Our quadcopter's flight computer sits on top of the craft, so it needs a roof that takes the knocks when the craft turns over. 2,000 a year.

The main board is 81 × 53 × 1.6 mm and hangs face down, with a 2.4 GHz radio below it. Four M2.5 standoffs carry it from below, on a rectangle 40.5 mm along by 46.6 mm across. The board's middle lies 1.75 mm from the rectangle's middle, toward the end that must stay open for plugs. Solder tails stand 1.4 mm above the board. Button-head screws, 4.7 mm across and 1.4 high, 10 mm long, come from above through roof and board; they must enter the standoffs by about 5 mm. Soft PVC insulating tape, 19 mm wide, is then drawn over the roof and down its sides, and one strip runs lengthwise over the open end, so nothing may stand proud or cut it.

A roof over a radio can't be metal, and it has to survive being landed on. Polycarbonate is tough and lets 2.4 GHz through. A shallow open box is an easy moulding. But the plasticiser in soft PVC tape can craze polycarbonate under stress and make it brittle. So the tape's designer is asked for polyester tape with an acrylic adhesive, also 19 mm wide, wherever tape touches this roof. Soft PVC tape must not be put on it.

It measures 86 × 58 × 14 mm with 2 mm walls, which leaves about 0.3 mm beside the board. Four bosses, 2.8 mm high, hold the board off the roof, so the solder tails keep 1.4 mm of air. The walls reach 7.6 mm below the board's face and shield its low parts from the side. The radio starts 8.5 mm down, so it hangs below the walls, unshielded.

Each screw head sinks into a recess 1.6 mm deep and ends just below the surface. Under the head are 3.2 mm of plastic and 1.6 mm of board, so 5.2 mm of screw enters the standoff. The upper edges at the sides and the closed end are rounded to 3 mm, and tape bends over them without tearing. At the open end the lengthwise strip bends over the upper edge, and a sharp one may cut it. The 2 mm wall has no room for 3 mm there, so the outer edge is rounded to 1 mm.

The walls have 1° of draft. The open end leans by 3°, so that the two halves of the mould close there without rubbing. Fillets at the bosses' roots spread the blow. Each boss runs about 0.3 mm into the side wall. Left alone, the two would meet in sharp corners of little over 20°: notches in the plastic, and knife edges in the mould's steel. So these corners are filled to a 1 mm radius, over the boss's full height.

The model, in CadQuery:

```python
"""Tray, the right way up. The origin is the middle of the 86 x 58 mm outline, level with the walls' lower edge.
The open end is at -x, and the standoffs' middle at x = 1.25. TRAY_X and STACK_X are measured from the craft's middle."""

import math
import cadquery as cq

CORNERS = [(-1, -1), (-1, 1), (1, 1), (1, -1)]  # the signs of x and y for the four screws
M25_CLEAR = 2.7
TRAY, TRAY_X, TRAY_WALL, TRAY_R, TRAY_EDGE_R = (86, 58, 14), 51.5, 2, 4, 3
DRAFT, SHUT_OFF = 1, 3
BOSS_D, BOSS_H, BOSS_R = 7.6, 2.8, 0.6
RECESS_D, RECESS_H = 5.4, 1.6
MOUTH_R = 1  # of the open end's outer edge, where tape bends over it
FILL_R, FILL_DIP = 1, 0.02  # between boss and side wall; the rounding dips a little into both, for a clean join
STACK_X, STACK_HOLE_X, STACK_HOLE_Y = 52.75, 20.25, 23.3

STACK_SCREWS = [(STACK_X + i * STACK_HOLE_X, j * STACK_HOLE_Y) for i, j in CORNERS]


def tray_body(inset):
    """The tray's outside, or with inset its room. It runs on past the open end."""
    outline = (
        cq.Sketch()
        .rect(TRAY[0] + 2 * TRAY_R - 2 * inset, TRAY[1] - 2 * inset)
        .vertices()
        .fillet(TRAY_R - inset)
    )
    return (
        cq.Workplane("XY", origin=(-TRAY_R, 0, 0))
        .placeSketch(outline)
        .extrude(TRAY[2] - inset, taper=DRAFT)
        .faces(">Z")
        .edges()
        .fillet(TRAY_EDGE_R - inset)
    )


TRAY_MOUTH = cq.Plane(
    origin=(-TRAY[0] / 2, 0, 0), xDir=(0, 1, 0), normal=(1, 0, -math.tan(math.radians(SHUT_OFF)))
)
TRAY_SCREWS = [(x - TRAY_X, y) for x, y in STACK_SCREWS]

outside, room = tray_body(0), tray_body(TRAY_WALL)
floor, root = TRAY[2] - TRAY_WALL, BOSS_D / 2 + BOSS_H * math.tan(math.radians(DRAFT))
profile = (
    cq.Sketch()
    .polygon([
        (0, -BOSS_H),
        (BOSS_D / 2, -BOSS_H),
        (root, 0),
        (root + 1.2 * BOSS_R, 0),
        (root + 1.2 * BOSS_R, BOSS_R / 2),
        (0, BOSS_R / 2),
        (0, -BOSS_H),
    ])
    .vertices(cq.selectors.NearestToPointSelector((root, 0, 0)))
    .fillet(BOSS_R)
)
boss = cq.Workplane("XZ").placeSketch(profile).revolve(360, (0, 0, 0), (0, 1, 0))

# The fill between a boss and the side wall, measured from the screw's axis at the roof's underside
slope = math.tan(math.radians(DRAFT))
wall = TRAY[1] / 2 - TRAY_WALL - floor * slope - STACK_HOLE_Y
fill_y = wall - FILL_R + FILL_DIP
fill_x = math.sqrt((root + FILL_R - FILL_DIP) ** 2 - fill_y ** 2)
rounding = cq.Workplane(
    obj=cq.Solid.makeCone(
        FILL_R + 2 * BOSS_H * slope,
        FILL_R - 2 * BOSS_H * slope,
        4 * BOSS_H,
        pnt=cq.Vector(0, 0, -2 * BOSS_H),
    )
).rotate((0, 0, 0), (0, 0, 1), -90)
fill = (
    cq.Workplane("XY", origin=(0, 0, -BOSS_H))
    .polyline([
        (0, 0),
        (fill_x, fill_y),
        (fill_x, wall + TRAY_WALL / 2),
        (-fill_x, wall + TRAY_WALL / 2),
        (-fill_x, fill_y),
    ])
    .close()
    .extrude(BOSS_H + BOSS_R / 2)
    .cut(rounding.translate((-fill_x, fill_y, 0)))
    .cut(rounding.translate((fill_x, fill_y, 0)))
)

tray = outside.cut(room)
for x, y in TRAY_SCREWS:
    tray = tray.union(boss.translate((x, y, floor)))
for x, y in TRAY_SCREWS:
    turned = fill.rotate((0, 0, 0), (0, 0, 1), 0 if y > 0 else 180)
    tray = tray.union(turned.translate((x, y, floor)))
tray = tray.cut(cq.Workplane(TRAY_MOUTH).rect(2 * TRAY[1], 2 * TRAY[1]).extrude(-5 * TRAY_R))
tray = (
    tray.edges(cq.selectors.NearestToPointSelector((-TRAY[0] / 2, 0, TRAY[2])))
    .fillet(MOUTH_R)  # runs on down both sides
)
tray = (
    tray.copyWorkplane(cq.Workplane("XY", origin=(0, 0, TRAY[2])))
    .pushPoints(TRAY_SCREWS)
    .cboreHole(M25_CLEAR, RECESS_D, RECESS_H)
)

result = tray
```
